In a sprung camera arm, a spring strut pushes between two links. Each end of the strut needs a crosspiece that lets it swivel in its link.

- The link has two rails with 76 mm between them. Each is 12 mm thick and has a plain bush for an 8 mm pin, all on one axis.
- The strut's end is flat, with an M8 thread in its middle. It pushes at right angles to the pin axis, 9 mm to one side of the middle between the rails.
- Greatest push: 4 kN, with the arm at its lowest.
- The swivel moves constantly by small angles while driving.
- It must go in between rails that can't be spread.
- Outdoor use; twelve a year.

Rails that can't be spread rule out a bar with fixed journals. The bar is therefore 75.7 mm long, with 0.15 mm free at each end, and has an 8 mm hole 12 mm deep in each end. Separate pins are pressed in through the rails' bushes once it is in place.

Bright flat bar of 16 × 20 mm needs only sawing, grinding to length, drilling and reaming. The pin holes must be reamed to 8 N7 after plating, which makes them 0.01 to 0.034 mm tight on an m6 pin. A hole that is only drilled comes out too wide to grip the pin, which could then creep out and free the strut. The strut's M8 screw passes through an 8.1 mm hole, 9 mm off the middle. That is also the bar's weakest section: 4 kN between bushes 88 mm apart gives 84 N m on 508 mm³, or 166 MPa. 42CrMo4 carries that with a wide margin.

The nearer pin takes 2.4 kN, or 25 MPa in a 12 mm bush. It is stressed more than the bar: the middle of the bush is 6.15 mm from the bar's end, which gives 14.8 N m on 50.3 mm³, or 295 MPa. Soft dowel pins can yield at that, so the pins must be hardened ones, 8 m6 × 24 to ISO 8734. Zinc plating keeps rust off the bar. The pins are greased instead: plating would spoil their fit and can make hardened steel brittle.

CAD program (CadQuery, mm):

```python
"""Spring bar. An end of the spring strut; a pin in each of its ends turns in a rail of its link."""

import cadquery as cq

LINK_WIDTH = 100
RAIL = 12
SPRING_Z = -9
ANCHOR = (16, 20)
ANCHOR_PIN = (8, 24)

SPRING_BAR_HALF = LINK_WIDTH / 2 - RAIL - 0.15

bar = (
    cq.Workplane("XY")
    .box(*ANCHOR, 2 * SPRING_BAR_HALF)
    .faces(">X")
    .workplane(origin=(0, 0, SPRING_Z))
    .hole(8.1)
)
for end in ("<Z", ">Z"):
    bar = (
        bar.faces(end)
        .workplane(origin=(0, 0, 0))
        .hole(ANCHOR_PIN[0], ANCHOR_PIN[1] - RAIL)
    )

result = bar
```
